- A cover round the front of a hydraulic cylinder, between its seat and the ring that holds a bellows. Sixty a year.
- Datum: the cylinder's axis, z from the outer face of its seat.
- Seat end: a flat spot face of 304 diameter at z 58, with a 5 mm foam gasket that should be squeezed to about 3.5.
- Inside it: screw heads reach a diameter of 284.
- Ring end: a spigot of 285 diameter, with a shoulder out to 298 at z 285. The ring is screwed to the cylinder and holds the cover in place.
- The bellows moves about 50 L of air a second, which has to get in and out here.
- Load: only the gasket's push. Water and grit fall from above.

The cover carries almost nothing, so I saw it from aluminium 6061-T6 tube and drill it; it needs no turning.

Tube of 296 outside and 4 mm wall has a bore of 288. That passes the screw heads with 2 mm to spare all round and slips over the 285 spigot with 1.5 mm. The outside stays within both the shoulder and the spot face.

From z 61.5 to 285 it is 223.5 mm long. That leaves 3.5 mm for the 5 mm foam, which takes up the saw's tolerance, so the ring always seats on the cylinder and not on the tube.

Eight 22 mm holes give 3,040 mm², so 50 L/s passes at about 16 m/s. They sit in two rows within 60° of the circumference. That side is fitted facing down, where water doesn't run in.

The part in CadQuery (millimetres):

```python
"""Nose tube."""

import cadquery as cq

SEAT_T = 60
SEAT_SPOT = 2
NOSE_D, NOSE_WALL, NOSE_END = 296, 4, 285
GASKET_GAP = 3.5
VENT_D = 22
VENT_ZS = (130, 190)
VENT_ANGLES = range(240, 301, 20)


def make_nose_tube():
    start = SEAT_T - SEAT_SPOT + GASKET_GAP
    cover = (
        cq.Workplane("XY", origin=(0, 0, start))
        .circle(NOSE_D / 2)
        .circle(NOSE_D / 2 - NOSE_WALL)
        .extrude(NOSE_END - start)
    )
    vents = (
        cq.Workplane("YZ", origin=(NOSE_D / 2, 0, 0))
        .pushPoints([(0, z) for z in VENT_ZS])
        .circle(VENT_D / 2)
        .extrude(-(NOSE_WALL + 1))
    )
    for angle in VENT_ANGLES:
        cover = cover.cut(vents.rotate((0, 0, 0), (0, 0, 1), angle))
    return cover


result = make_nose_tube()
```
